This piece joins the output of a robot arm's shoulder reducer to the fixed cheek beside it. The arm, with its reducer, is lowered between the cheeks first; your part then goes in from outside.

Datum: the cheek's outer seat, outward positive.
- Cheek: 10 mm thick, 88 mm bore, twelve M5 threads on a 100 mm circle, clear seat 116 mm across.
- Reducer output: face at −12, 97 mm across, a centring recess 49 mm wide and 2 deep, twelve M5 threads on 72 mm.
- Its input shaft, 44 mm outside and 36 bore, spins at up to 4,800 rpm and stands 1 mm beyond that face. A service key must pass into its bore.
- A cover leaves 18 mm outward, screw heads included.

Torque is 178 N m rated, 333 peak. Make 1,500 a year.

The part has to centre on two things at once, so everything that centres is turned: an 87.98 mm pilot for the cheek and a 48.98 mm spigot, 1.5 long, for the reducer. Aluminium 6061 is enough, as the screws clamp it over broad faces. The mill adds the holes.

The rim is 112 mm across and 8 thick, with twelve holes on the 100 mm circle. Inside, an 82 mm recess sinks the reducer's screw heads, whose circle reaches 80.5 mm, and leaves a 9 mm web under them. At peak torque each of these screws must hold 333 / (0.036 × 12) = 771 N by friction.

Round the spinning shaft the bore is 45.5 mm, with 1 mm of air over its end. Beyond that a 38 mm hole leaves the shaft's whole 36 mm bore open to the key.

CAD program (OpenSCAD, mm):

```openscad
// J2 output flange.

$fn = 96;

LEAD_IN = 0.5;
SLIP = 0.02;
CLEAR_5 = 5.5;
SIZE_32_FACE = 25;
SIZE_32_SHAFT = 44;
SIZE_32_OUT = [72, 12];  // a bolt circle: pcd, count
J2_FLANGE_SEAT = 96;
J2_FLANGE_PILOT = 88;
J2_FLANGE_D = 112;
J2_FLANGE_T = 8;
J2_FLANGE_RING = [100, 12];
J2_FLANGE_WEB = 9;
J2_FLANGE_RECESS = 82;
J2_FLANGE_BORE = 38;
J2_SEAT = 59;

face = J2_SEAT + SIZE_32_FACE - J2_FLANGE_SEAT;
eps = 0.1;

// The places of a bolt circle.
module spots(ring) {
    for (k = [0 : ring[1] - 1])
        rotate([0, 0, 360 * k / ring[1]])
            translate([ring[0] / 2, 0, 0])
                children();
}

// z = 0 on the far cheek's seat; the spigot centres in the reducer's output.
module j2_flange_profile() {
    pilot = (J2_FLANGE_PILOT - SLIP) / 2;
    spigot = (SIZE_32_SHAFT + 5 - SLIP) / 2;
    clear = (SIZE_32_SHAFT + 1.5) / 2;
    rim = J2_FLANGE_D / 2;
    recess = J2_FLANGE_RECESS / 2;
    bore = J2_FLANGE_BORE / 2;

    polygon([
        [recess, J2_FLANGE_T],
        [rim - LEAD_IN, J2_FLANGE_T],
        [rim, J2_FLANGE_T - LEAD_IN],
        [rim, 0],
        [pilot, 0],
        [pilot, face + LEAD_IN],
        [pilot - LEAD_IN, face],
        [spigot, face],
        [spigot, face - 1.5 + 0.3],
        [spigot - 0.3, face - 1.5],
        [clear, face - 1.5],
        [clear, face + 2],
        [bore, face + 2],
        [bore, face + J2_FLANGE_WEB],
        [recess, face + J2_FLANGE_WEB]
    ]);
}

difference() {
    rotate_extrude($fn = 192)
        j2_flange_profile();

    for (where = [SIZE_32_OUT, J2_FLANGE_RING])
        spots(where)
            translate([0, 0, face - 1.5 - eps])
                cylinder(d = CLEAR_5, h = J2_FLANGE_T - face + 1.5 + 2 * eps);
}
```
